A coil draws this plunger up with an estimated 3.8 N to open a nitrogen valve at up to 10 bar, and it must lift 0.2 mm, then stop without touching the pole or rubbing on the tube round it. Heights count from its lower face in the shut valve: there an M3 stud, entering by 4.7, clamps a flat spring whose arms need freedom outside a 5 mm circle; a 13 mm chamber reaches up to a step at 3.2, an 8 mm tube goes on from there, and the pole's face is at 22. A closing spring, 3 mm in diameter and 11.5 long when fitted, bears on a screw at 25; production is 3,000 a year.

The steel must be magnetic and stand in clean gas, so it is stainless 430. It is turned, then annealed so that little magnetism remains. Between bore and chamfer the end face has 28 mm², and 3.8 N needs about 0.59 T there, a modest flux density.

The 7.4 mm body leaves 0.3 mm all round in the tube. A 10 mm collar, topping out at 3.0, meets the step after 0.2 mm. With a length of 21.5 the gap to the pole is 0.5 mm shut and still 0.3 mm at the stop, so the plunger cannot stick there.

A hub 5 mm wide and 0.6 high keeps the collar off the spring's arms. Two flats, 8 mm apart on the collar, hold the plunger while the stud is tightened. The closing spring stands in a bore 3.3 wide and 8 deep. A 1.5 mm hole joins that bore to the thread's blind end, which would otherwise trap gas.

CAD program (CadQuery, mm):

```python
"""Plunger. Hangs in the guide spring, clear of the sleeve all round."""

from math import radians, tan
import cadquery as cq

PITCH = {2.5: 0.45, 3: 0.5, 4: 0.7, 5: 0.5, 6: 1}  # metric threads; the M5 is fine
EDGE = 0.3
GUIDE_DEPTH = 3
TIP_M = 3
PLUNGER_D, PLUNGER_L, PLUNGER_AF, PLUNGER_THREAD = 7.4, 21.5, 8, 6
HUB_D, HUB_H, COLLAR_D, VENT_D = 5, 0.6, 10, 1.5
SPRING_HOLE = 3.3
SPRING_DEPTH = 8


def point_length(d):
    return d / 2 / tan(radians(59))


def core_depth(m, depth):
    return depth + 3 * PITCH[m]


def tapped(m, depth):
    """The cutter for a tapped hole toward +z, ending in the drill's point."""
    core = m - PITCH[m]
    end = core_depth(m, depth)
    return (
        cq.Workplane("XZ")
        .polyline([
            (0, 0),
            (m / 2, 0),
            (m / 2, depth),
            (core / 2, depth),
            (core / 2, end),
            (0, end + point_length(core)),
        ])
        .close()
        .revolve(360, (0, 0, 0), (0, 1, 0))
    )


plunger = (
    cq.Workplane("XY")
    .circle(HUB_D / 2)
    .extrude(HUB_H)
    .faces(">Z")
    .workplane()
    .circle(COLLAR_D / 2)
    .extrude(GUIDE_DEPTH - HUB_H)  # stops on the sleeve before the pole is reached
    .faces(">Z")
    .workplane()
    .circle(PLUNGER_D / 2)
    .extrude(PLUNGER_L - GUIDE_DEPTH)
    .faces(">Z")
    .edges()
    .chamfer(EDGE)
    .faces(">Z")
    .workplane()
    .hole(SPRING_HOLE, SPRING_DEPTH)
    .cut(tapped(TIP_M, PLUNGER_THREAD))
    .faces(">Z")
    .workplane()
    .hole(VENT_D)
)

flats = cq.Workplane("XY").box(
    2 * COLLAR_D, PLUNGER_AF, PLUNGER_L, centered=(True, True, False)
)
plunger = plunger.intersect(flats)  # spanner flats

result = plunger
```
